- Purpose: a short stub on which one end of a wire cage turns. It stands still, fixed to a hub that carries a sail and an instrument box.
- Distances run outward from the fixed hub's inner face.
- Fixed hub: 0 to 28 mm, bore 12.2 mm, with a 3 mm cross pin at 14 mm.
- Sand guard: an acetal ring of 11.9 mm bore, pressed on a straight knurl of the stub from 28 to 39 mm.
- Two stainless 608 bearings (8 mm bore, 7 mm wide) at 42 to 49 and 67 to 74 mm, with a loose spacer between. Their inner rings do not turn.
- A 2 mm collar of 8.2 mm bore, then an M8 locknut reaching 85.2 mm. A cap closes the space at 87.5 mm.
- Loads: 40 N across the axis at the middle of the fixed hub; 50 N pulling the stub outward, balanced at the fixed hub by a cord 14 mm off the axis.
- Salt fog and sand. Ten a year.

The outward pull decides the form: a head, 26 mm across and 3 mm thick, bears on the hub's inner face, so the 50 N does not hang on the pin. The 3 mm pin only has to stop the stub turning and slipping back.

The shank is 12 mm through hub and sand guard. From 28 to 39 mm it has a straight knurl of 48 grooves, 0.3 mm deep: left plain, it would hold the guard's 11.9 mm bore by 0.1 mm of squeeze alone, which acetal loses as it creeps. The knurl is 12 mm over the crests, so that it still passes the hub's 12.2 mm bore. Rolling raises the crests, so this band is first turned about 0.2 mm under. At 42 mm it steps down to the journal, and that shoulder locates the first bearing. The load has a lever of 31.5 mm to that bearing's middle, and the cord adds 50 × 14: 1,960 / 50 = 39 MPa in 8 mm. Aluminium 7075-T6 carries this easily and saves weight over steel.

Since the inner rings stand still under the load, the journal is a sliding fit, 7.99 mm. It runs 0.5 mm past the second bearing, and the collar bridges the start of the M8 thread. The end is at 86.5 mm: past the nut, and 1 mm short of the cap.

It is turned in one chucking up to the head, so journal and shank run true. Red anodising guards it against salt, on the journal too: bare aluminium would corrode under the stainless bearings. The journal is turned about 0.01 mm under, and measures 7.99 mm with its film.

CAD program (FreeCAD, mm):

```python
"""Axle. Z points outward; z = 0 lies 69 mm outward from the fixed hub's inner face."""

import FreeCAD as App
import Part
from FreeCAD import Vector

LEAD_IN = 0.5
BEARING_ZS = (-27, -2)
FRAME_HUB_IN = -69
FRAME_HUB_OUT = -41
AXLE_HEAD_D, AXLE_HEAD_H = 26, 3
AXLE_D = 12
JOURNAL_D = 7.99
AXLE_END = 17.5
AXLE_TIP = 0.8
KNURL_L, KNURL_DEPTH, KNURL_GROOVES = 11, 0.3, 48
AXLE_PIN_Z = (FRAME_HUB_IN + FRAME_HUB_OUT) / 2
PIN_D = 3


def turned(*outline):
    """A body of revolution about Z from (diameter, z) corners."""
    points = [Vector(d / 2, 0, z) for d, z in outline]
    profile = Part.Face(Part.makePolygon(points + points[:1]))
    return profile.revolve(Vector(0, 0, 0), Vector(0, 0, 1), 360)


start = FRAME_HUB_IN - AXLE_HEAD_H
axle = turned(
    (0, start), (AXLE_HEAD_D - 2 * LEAD_IN, start), (AXLE_HEAD_D, start + LEAD_IN), (AXLE_HEAD_D, FRAME_HUB_IN),
    (AXLE_D, FRAME_HUB_IN), (AXLE_D, BEARING_ZS[0] - LEAD_IN), (AXLE_D - 2 * LEAD_IN, BEARING_ZS[0]),
    (JOURNAL_D, BEARING_ZS[0]), (JOURNAL_D, AXLE_END - AXLE_TIP), (JOURNAL_D - 2 * AXLE_TIP, AXLE_END), (0, AXLE_END),
)
axle = axle.cut(Part.makeCylinder(PIN_D / 2, 2 * AXLE_D, Vector(-AXLE_D, 0, AXLE_PIN_Z), Vector(1, 0, 0)))

# straight knurl for the sand guard, AXLE_D over its crests
r = AXLE_D / 2
groove = Part.Face(Part.makePolygon([
    Vector(r + KNURL_DEPTH, 0, FRAME_HUB_OUT),
    Vector(r, KNURL_DEPTH, FRAME_HUB_OUT),
    Vector(r - KNURL_DEPTH, 0, FRAME_HUB_OUT),
    Vector(r, -KNURL_DEPTH, FRAME_HUB_OUT),
    Vector(r + KNURL_DEPTH, 0, FRAME_HUB_OUT),
])).extrude(Vector(0, 0, KNURL_L))
axle = axle.cut([
    groove.rotated(Vector(0, 0, 0), Vector(0, 0, 1), i * 360 / KNURL_GROOVES)
    for i in range(KNURL_GROOVES)
])

result = axle
Part.show(result)
```
